A servo gearbox steers a pallet truck's drive wheel through a ring gear, and needs a pinion that turns five times as fast as the ring. Depths count from the gearbox's mounting face: its 14 mm shaft with a 5 mm key points down and ends at 53; the ring gear, module 2 with 100 teeth, spans 36 to 52, at a centre distance of 120. Below, a 25 x 37 x 7 ball bearing between 54 and 61 supports the pinion's free end, inside a cup of 46 mm bore, and must not be loaded endwise. The shaft gives 21 N·m, 30 at peak, at 75 rpm and in both directions. 500 pinions a year.

Ratio and centre distance give 20 teeth of module 2: pitch diameter 40, and 44 over the tips, which leaves 1 mm in the cup. At 18 wide the teeth overlap the ring's 16 by 1 at each end.

At 30 N·m the tooth force is 30 / 0.02 = 1500 N. Over 16 mm of face that bends the root with 1500 / (16 x 2 x 0.32) = 146 MPa. 42CrMo4 carries this without case hardening.

A journal of 24.99 extends below the teeth into the bearing, so the gearbox's shaft isn't left to take the side load alone. Bore and journal are turned in one set-up to run true. Shoulder and circlip leave the bearing 0.5 of float each way.

The keyway is broached right through; under the circlip's groove 2.3 mm of wall remains. Above the teeth a 30 mm hub holds an M5 set screw, a quarter turn from the key. The teeth are hobbed.

CAD program (build123d, mm):

```python
"""Steering pinion. Z points up to the gearbox, and z = 0 is the teeth's lower end, at depth 53."""

import math
from functools import cache
from build123d import *

Y = Vector(0, 1, 0)
Z = Vector(0, 0, 1)
SIDES = (-1, 1)
CUT = Mode.SUBTRACT
LEAD_IN = 0.5
CIRCLIP = {10: (9.6, 1, 1.8), 16: (15.2, 1, 2.2), 20: (19, 1.2, 2.6), 25: (23.9, 1.2, 3)}  # DIN 471: groove, thickness, width
GROOVE = 1.3
BACKLASH = 0.1
STEER_TEETH = 20
STEER_MODULE = 2
PINION_W = 18
PINION_JOURNAL, PINION_CLIP, PINION_TAIL = 24.99, 8.5, 12  # the pinion's lower end runs in a bearing, in a cup below the gearbox


def half_section(*corners):
    """The sketch that a round piece is revolved from, through corners (diameter, z) or (diameter, z, chamfer)."""
    with BuildSketch(Plane.XZ) as sketch:
        Polygon(*[(c[0] / 2, c[1]) for c in corners], align=None)
        for d, z, size in (c for c in corners if len(c) == 3):
            chamfer(sketch.vertices().sort_by_distance((d / 2, z, 0))[0], size)
    return sketch.sketch


def gear_outline(module, teeth, z=0, backlash=BACKLASH):
    """Spur teeth of 20 degrees, the first on +X."""
    pitch = module * teeth / 2
    base, root, tip = pitch * math.cos(math.radians(20)), pitch - 1.25 * module, pitch + module
    involute = lambda r: math.tan(math.acos(min(base / r, 1))) - math.acos(min(base / r, 1))
    half = lambda r: (math.pi * module / 2 - backlash) / (2 * pitch) + involute(pitch) - involute(r)
    spot = lambda r, k, side: (r * math.cos(math.tau * k / teeth + side * half(r)), r * math.sin(math.tau * k / teeth + side * half(r)), z)
    foot, edges = max(base, root), []
    for k in range(teeth):
        for side in SIDES:
            edges.append(Edge.make_three_point_arc(*(spot(r, k, side) for r in (foot, (foot + tip) / 2, tip))))
            if foot > root:
                edges.append(Edge.make_line(spot(root, k, side), spot(foot, k, side)))
        edges += [Edge.make_line(spot(tip, k, -1), spot(tip, k, 1)), Edge.make_line(spot(root, k, 1), spot(root, k + 1, -1))]
    return Face(Wire(edges))


def block(x0, x1, y0, y1, z0, z1, mode=Mode.ADD):
    with Locations(((x0 + x1) / 2, (y0 + y1) / 2, (z0 + z1) / 2)):
        Box(abs(x1 - x0), abs(y1 - y0), abs(z1 - z0), mode=mode)


def boss(d, start, way, length, mode=Mode.ADD):
    with Locations(Plane(start, z_dir=way)):
        Cylinder(d / 2, length, align=(Align.CENTER, Align.CENTER, Align.MIN), mode=mode)


def bore(d, start, way, depth):
    boss(d, start, way, depth, CUT)


def seat_bore(d, start, way, depth):
    """A bearing's seat or a pilot's bore, with its lead-in."""
    bore(d, start, way, depth)
    with Locations(Plane(start, z_dir=way)):
        Cone(d / 2 + LEAD_IN, d / 2 - LEAD_IN, 2 * LEAD_IN, align=(Align.CENTER, Align.CENTER, Align.MIN), mode=CUT)


def keyway(d, width, depth, z0, z1):
    """A DIN 6885 keyway in a hub, toward +X."""
    block(0, d / 2 + depth, -width / 2, width / 2, z0, z1, CUT)


PINION_KEYWAY = (14, 5, 2.3)


@cache
def make_steering_pinion():
    d, groove, clip = PINION_JOURNAL, CIRCLIP[25][0], -PINION_CLIP
    with BuildPart() as pinion:
        extrude(gear_outline(STEER_MODULE, STEER_TEETH), PINION_W, dir=Z)
        boss(30, (0, 0, PINION_W), Z, 14)
        revolve(half_section((0, -PINION_TAIL), (d, -PINION_TAIL, 1), (d, clip - GROOVE), (groove, clip - GROOVE), (groove, clip), (d, clip), (d, -0.5), (28, -0.5), (28, 0), (0, 0)), Axis.Z)
        seat_bore(PINION_KEYWAY[0], (0, 0, 32), -Z, 32 + PINION_TAIL)
        keyway(*PINION_KEYWAY, -PINION_TAIL, 32)
        bore(5, (0, 15, 25), -Y, 10)
    return pinion.part


result = make_steering_pinion()
```
